A skate boot stands on two of these, one under the heel and one under the toe. Each joins the frame's two side walls above a wheel. The datum is the middle of the face under the boot.

Requirements:
- Walls: 3 mm thick, inner faces 33 mm apart, top edges level and 3 mm below the datum for 48 mm lengthwise.
- Each wall has three reamed 7 mm holes, 10 mm below the datum, at -17, 0 and +17 mm lengthwise. M4 × 6 flanged screws enter from outside.
- One M6 boot bolt from below, head 10.5 mm across and 3.3 mm high, must slide 12 mm sideways. A tyre's crown runs 8.5 mm below the datum; keep 2 mm clear.
- A steel stiffener, 26 mm wide, fits underneath, with M5 threads 18 mm apart across and 25 mm lengthwise. Its opening, 22.5 mm across and 14 mm lengthwise, lets the boot bolt's head bear on this part. Its countersunk screws (head 9.2 mm) come from above and must lie below the boot face.
- Load: 1,800 N down; 1.7 kN lifting either side.
- Wet roads; 400 a year.

Weight should reach the walls without passing through screws, so the deck is 39 mm wide and its edges lie on both top edges. Over a 46 mm length, 1,800 N presses at 1,800 / (2 × 46 × 3) = 6.5 MPa.

The deck is 3 mm thick because the tyre leaves almost no more: 8.5 - 3 - 3.3 = 2.2 mm under the bolt head. The slot is 18.5 × 6.5 mm.

Lift goes into the legs. They are 2.5 mm thick and leave 28 mm between them for the stiffener. Three 6.95 mm spigots on each leg fill the wall's holes; 1.7 kN over them is about 39 MPa of bearing pressure. They stop 0.3 mm short of the wall's outer face, so the screws clamp the wall. Threading through spigot and leg gives about 4.0 mm of full thread, where the leg alone has 2.5 mm. A countersunk mouth clears the unfinished thread under each screw's head.

It is milled from 7075-T6 bar in four set-ups, since spigots stand on both sides.

The model, in CadQuery:

```python
"""Bridge. The boot's deck, its top face on Z = 0, with a leg down the inside of each plate."""

import cadquery as cq

SIDE_SETTING = 12
DECK = 3  # thickness
WALL, CHANNEL = 3, 33
LEAD_IN = 0.3  # chamfer of the spigots' ends
SPIGOT_SHORT, SPIGOT_PLAY, SPIGOT_ROOT = 0.3, 0.05, 0.2
SPIGOT_L = WALL - SPIGOT_SHORT
LEG_MOUTH = 4.7
MOUTH_ANGLE = 60
BRIDGE_L, BRIDGE_H = 46, 15
LEG, LEG_CORNER = 2.5, 3  # the legs stand inside the walls and narrow the opening under the deck
BRIDGE_INNER_R = 1
LEG_HOLE, LEG_SCREW_COUNT, LEG_SCREW_PITCH, LEG_SCREW_DROP = 7, 3, 17, 10
LEG_HOLES = [((k - (LEG_SCREW_COUNT - 1) / 2) * LEG_SCREW_PITCH, -LEG_SCREW_DROP) for k in range(LEG_SCREW_COUNT)]
SLOT_W = 6.5  # for the M6 boot bolt; the boot's own slots run lengthwise and set it fore and aft
SLOT_L = SLOT_W + SIDE_SETTING
BACKING_PITCH_X, BACKING_PITCH_Y = 18, 25
THREADS = {3: (0.5, 3.4), 4: (0.7, 4.5), 5: (0.8, 5.5)}
LEG_SCREW = 4
BACKING_SCREW = 5
SUNK_HEAD_H = 2.5
HEAD_SINK = 0.2  # its head lies this far under the deck's face
SINK_D = BACKING_SCREW + 2 * (SUNK_HEAD_H + HEAD_SINK)


def leg_spigot():
    """It stands on Z = 0, with a rounded root."""
    r = (LEG_HOLE - SPIGOT_PLAY) / 2
    return (
        cq.Workplane("XZ")
        .moveTo(0, SPIGOT_L)
        .lineTo(r - LEAD_IN, SPIGOT_L)
        .lineTo(r, SPIGOT_L - LEAD_IN)
        .lineTo(r, SPIGOT_ROOT)
        .tangentArcPoint((SPIGOT_ROOT, -SPIGOT_ROOT))
        .lineTo(0, 0)
        .close()
        .revolve(360, (0, 0, 0), (0, 1, 0))
    )


spigot = leg_spigot().val()

deck = (
    cq.Workplane("XZ")
    .hLine(CHANNEL / 2)
    .tangentArcPoint((WALL, -DECK))
    .hLineTo(0)
    .mirrorY()
    .extrude(BRIDGE_L / 2, both=True)
)
opening = (
    cq.Workplane("XY", origin=(0, 0, -DECK - BRIDGE_H / 2))
    .box(CHANNEL - 2 * LEG, 2 * BRIDGE_L, BRIDGE_H)
    .edges("|Y")
    .fillet(BRIDGE_INNER_R)
)
bridge = (
    cq.Workplane("XY", origin=(0, 0, -BRIDGE_H / 2))
    .box(CHANNEL, BRIDGE_L, BRIDGE_H)
    .edges("|X and <Z")
    .chamfer(LEG_CORNER)
    .union(deck)
    .cut(opening)
)

for side in (-1, 1):
    leg_face = cq.Workplane(cq.Plane((side * CHANNEL / 2, 0, 0), (0, side, 0), (side, 0, 0)))
    spigots = leg_face.pushPoints(LEG_HOLES).eachpoint(lambda loc: spigot.moved(loc), True)
    bridge = (
        bridge.union(spigots)
        .copyWorkplane(leg_face.workplane(offset=SPIGOT_L))
        .pushPoints(LEG_HOLES)
        .cskHole(LEG_SCREW, LEG_MOUTH, MOUTH_ANGLE, depth=WALL + LEG)
    )

bridge = (
    bridge.copyWorkplane(cq.Workplane("XY"))
    .slot2D(SLOT_L, SLOT_W)
    .cutBlind(-DECK)
    .copyWorkplane(cq.Workplane("XY"))
    .rarray(BACKING_PITCH_X, BACKING_PITCH_Y, 2, 2)
    .cskHole(THREADS[BACKING_SCREW][1], SINK_D, 90, depth=DECK)
)

result = bridge
```
